A workshop compressor's electrical cubicle needs a door that carries its controls. Datum: the door's lower left front corner; x right, y inward, z up.

- Room: next panel ends at x -9, cabinet side is flush at x 162, floor at z -4, roof lip at z 721.
- Seal: sponge strip 9 wide and 6 thick on a land at y 20, to be pressed to 4. Its frame measures 154 x 724 outside, from x 3, z -1.
- Hinges: axis at x 4, y -7.5; swing 159°. Their leaves lie against x 0, with M4 threads at y 8, z 80, 92, 650 and 662.
- Controller: clamped through an opening 64 x 128 centred on x 78, z 589.
- Emergency stop at x 78, z 465 and key latch at x 115, z 360, both for 22.5 holes.
- There is 400 V behind it, so it needs an earth point.
- 1,500 a year.

The door has to stay flat against a soft seal, take a fist on the stop button and be earthed. I fold it from 1.21 DC01 sheet as a pan of 162 x 719 x 16. The 16 depth sets the seal: 20 to the land less 16 leaves the strip at 4.

The upright edges are folded a second time, into lips 9 wide. They stiffen the long sides and give the strip a flat face to bear on. Top and bottom are plain flanges, which press with their edges.

Four 4.5 holes in the left wall take the hinge screws from inside, so none can be undone with the door shut. A 6 hole in the bottom flange takes a press-in earth stud, masked when the door is powder-coated. Laser cutting and folding need no special tool for 1,500 a year, and all openings are cut in the flat.

The part in build123d (millimetres):

```python
"""Door."""

from itertools import pairwise
from build123d import *

RIGHT, BACK, UP = Vector(1, 0, 0), Vector(0, 1, 0), Vector(0, 0, 1)
FORE = -BACK
PLAN, SIDE, FRONT = Plane.XY, Plane.YZ, Plane.XZ
CUT = Mode.SUBTRACT


def on(point, way, x=None):
    """A place at point, with its z along way and its x along x."""
    return Plane(point, x_dir=x or (BACK if abs(way.X) > 0.9 else RIGHT - way * way.X), z_dir=way).location


CLEAR = {4: 4.5, 5: 5.5, 6: 6.6, 8: 9, 10: 11, 12: 13.5}  # ISO 273
DEVICE_HOLE = 22.5  # IEC 60947-5-1
EARTH_STUD_D = 6
HALF_D = 270
DECK_Z = 610
PAN_D = 16
PANEL_T = 1.21
TRAY_T = 1.52
PAN_LIP = 9
JAMB_Y = -250
REAR_Y = 268.5
DOOR_X0 = -4
DOOR_Z0 = 614
DOOR_W = 162
DOOR_H = 719
HINGE_X = 0
HINGE_Y = -277.5
HINGES_Z = (688, 1258)
LATCHES = ((-462, 1270), (-59, 1270), (111, 974))  # x, z
CONTROL_X, CONTROL_Z, STOP_Z = 74, 1203, 1079
FASCIA_T = 0.5
CUTOUT = (64, 128)
CUBICLE_D = 150
CUBICLE_Y = JAMB_Y + CUBICLE_D - PANEL_T
DRYER_X0 = 196
DRYER_Y0 = -268
DRYER_D = 358
PLINTH_H = 10
SKIN_T, PLINTH_T = PANEL_T, TRAY_T
DRYER_REAR_Y = DRYER_D - SKIN_T
EARTH_TAB_Z = 100
DOOR = Pos(DOOR_X0, -HALF_D, DOOR_Z0)
HINGES = [Pos(HINGE_X, HINGE_Y, z) for z in HINGES_Z]
LATCH_PLACES = [on((x, -HALF_D, z), FORE, way) for (x, z), way in zip(LATCHES, (UP, UP, RIGHT))]
CONTROL, STOP = (on((CONTROL_X, -HALF_D - FASCIA_T, z), FORE) for z in (CONTROL_Z, STOP_Z))
DRYER = Pos(DRYER_X0, DRYER_Y0, DECK_Z)
DRYER_REAR = DRYER * Pos(0, DRYER_REAR_Y, 0)
EARTH_STUDS = [on((128, CUBICLE_Y + PANEL_T, 930), FORE), on((90, -HALF_D + 8.5, DOOR_Z0), UP),
               *(DRYER * Pos(x, y, PLINTH_H - PLINTH_T) for x, y in ((122, 150), (28, 75))), DRYER * on((SKIN_T, 24, EARTH_TAB_Z), RIGHT),
               DRYER_REAR * on((134, 0, 72), FORE), on((120, REAR_Y, 760), FORE)]
HINGE_SCREWS = [hinge * on((DOOR_X0 + PANEL_T, 15.5, z), RIGHT) for hinge in HINGES for z in (6, 18)]


def level(plane, at):
    """PLAN, SIDE or FRONT, moved to that z, x or y."""
    return plane.offset(at * sum(plane.z_dir))


def pad(sketch, plane, start, end, mode=Mode.ADD):
    extrude(sketch, amount=end - start, dir=plane.z_dir * sum(plane.z_dir), mode=mode)


def turned(profile, places=(Location(),), mode=Mode.ADD):
    """A closed profile of (diameter, z) or (diameter, z, corner radius), revolved about the z of each place."""
    with BuildSketch(FRONT) as section:
        Polygon(*((d / 2, z) for d, z, *_ in profile), align=None)
        for d, z, r in (corner for corner in profile if len(corner) == 3):
            fillet(section.vertices().sort_by_distance((d / 2, z))[0], r)
    solid = revolve(section.sketch, Axis.Z, mode=Mode.PRIVATE)
    add([place * solid for place in places], mode=mode)


def stepped(start, *steps, places=(Location(),), mode=Mode.ADD):
    """A round bar or bore from z = start, through steps of (diameter, z where it ends)."""
    starts = [start, *(z for _, z in steps)]
    turned([(0, start), *(p for (d, z1), z0 in zip(steps, starts) for p in ((d, z0), (d, z1))), (0, starts[-1])], places, mode)


def pierce(d, own, *groups, reach=4):
    """Holes for the screws or fittings of these groups, in the piece that stands at own."""
    stepped(-reach, (d, reach), places=[own.inverse() * place for group in groups for place in group], mode=CUT)


def slots(plane, centre, size, pitch, count, at=0):
    """A field of punched slots through the sheet that lies at that level."""
    with Locations(level(plane, at)), Locations(centre), GridLocations(*pitch, *count):
        Box(*size, 4, mode=CUT)


def folded(line, t, plane, start, end, r=None):
    """Sheet of thickness t on the left of line, bent at each corner to the inside radius r (or t), from start to end across the plane."""
    near, r = [Vector(*p) for p in line], r or t
    ways = [(b - a).normalized() for a, b in pairwise(near)]
    lefts = [UP.cross(way) for way in ways]
    mitres = [lefts[0], *((a + b) / (1 + a.dot(b)) for a, b in pairwise(lefts)), lefts[-1]]
    far = [p + mitre * t for p, mitre in zip(near, mitres)]
    with BuildSketch(level(plane, start)) as section:
        Polygon(*near, *far[::-1], align=None)
        for k, (a, b) in enumerate(pairwise(ways), 1):
            inner, outer = (far[k], near[k]) if a.cross(b).Z > 0 else (near[k], far[k])
            fillet(section.vertices().sort_by_distance(inner)[0], r)
            fillet(section.vertices().sort_by_distance(outer)[0], r + t)
    pad(section.sketch, plane, start, end)


def channel(u0, u1, base, rim):
    """The outside of a U from u0 to u1 whose floor lies at base and whose legs end at rim."""
    line = [(u0, rim), (u0, base), (u1, base), (u1, rim)]
    return line if rim > base else line[::-1]


BEND = 2 * PANEL_T  # a panel's outside bend radius


def lipped_pan(width, height):
    """A face whose upright edges are folded twice."""
    folded([(PAN_LIP, PAN_D), *channel(0, width, 0, PAN_D), (width - PAN_LIP, PAN_D)], PANEL_T, PLAN, BEND, height - BEND)


with BuildPart() as door:
    lipped_pan(DOOR_W, DOOR_H)
    folded([(PAN_D, DOOR_H), (0, DOOR_H), (0, 0), (PAN_D, 0)], PANEL_T, SIDE, BEND, DOOR_W - BEND)
    slots(FRONT, (CONTROL_X - DOOR_X0, CONTROL_Z - DOOR_Z0), CUTOUT, (0, 0), (1, 1))
    pierce(DEVICE_HOLE, DOOR, [LATCH_PLACES[2], STOP])
    pierce(CLEAR[4], DOOR, HINGE_SCREWS)
    pierce(EARTH_STUD_D, DOOR, EARTH_STUDS[1:2])

result = door.part
```
